Between a servo motor's shaft and its ring magnet we need a sleeve that carries torque and magnetic flux. Measure from the shoulder on the shaft, toward the rear.

The shaft's seat is 16.03 mm in diameter and runs from 0 to 34 mm; the sleeve is pushed on from the rear. The magnet is 21 mm inside, 27 mm outside and 30 mm long, and must lie from 2 to 32 mm, in line with the stator. It is brittle and is glued on, with a film of about 0.04 mm. Nothing may stand out beyond the magnet's outside diameter.

The rotor turns at up to 4,000 rpm and gives 1.91 N m at peak. It is balanced after assembly by removing metal, but never from the magnet. We make 3,000 rotors a year.

The flux between neighbouring poles closes through this sleeve, so it has to be steel. The torque's stress is slight: at peak the glue sees 1,910/(π × 21 × 30 × 10.5) = 0.09 MPa. The press fit on the shaft asks more: at the bore it gives about 80 MPa of pressure and 310 MPa of hoop tension, together equal to 360 MPa. Cold-drawn free-cutting 11SMnPb30, which yields at about 375 MPa, is enough, turned, bored and reamed in one chucking so that bore and outside run true, then parted off and faced.

The bore is 16 mm, which gives 0.03 mm of interference on the shaft. The outside is turned to 20.90 mm, and swells by 0.03 × 16/20.90 = 0.023 mm when the sleeve is pressed on the shaft. That leaves a film of (21 − 20.923)/2 = 0.04 mm all round. Turned to 20.92 mm, without regard to the swelling, it would leave only 0.03 mm.

A collar of 24 mm, 2 mm long, stops against the shaft's shoulder and sets the magnet's place while the glue cures. At the other end the sleeve stands out 2 mm beyond the magnet. Both ends can then be drilled for balance in two planes. A chamfer at each end of the bore leads the shaft in.

The part in CadQuery (millimetres):

```python
"""Rotor core. z = 0 is the collar's face that the magnet stops against, 2 mm behind the shaft's shoulder; z points to the rear."""

import cadquery as cq

LAMINATION_T = 0.5
LAMINATIONS = 60
STACK_L = LAMINATIONS * LAMINATION_T
MAGNET_ID = 21
BOND = 0.04
SWELL = 0.02  # the press fit on the shaft adds this to the outside diameter
CORE_D, CORE_BORE, CORE_STOP_D, CORE_END = MAGNET_ID - 2 * BOND - SWELL, 16, 24, 2  # the core stands out at both ends of the magnet, and is drilled there to balance the rotor

core = (
    cq.Workplane("XY", origin=(0, 0, -CORE_END))
    .circle(CORE_STOP_D / 2)
    .extrude(CORE_END)
    .faces(">Z")
    .workplane()
    .circle(CORE_D / 2)
    .extrude(STACK_L + CORE_END)
    .faces("<Z")
    .edges()
    .chamfer(0.3)
    .faces(">Z")
    .edges()
    .chamfer(0.5)
    .faces(">Z")
    .workplane()
    .hole(CORE_BORE)
    .edges(cq.selectors.RadiusNthSelector(0))
    .chamfer(0.6)
)

result = core
```
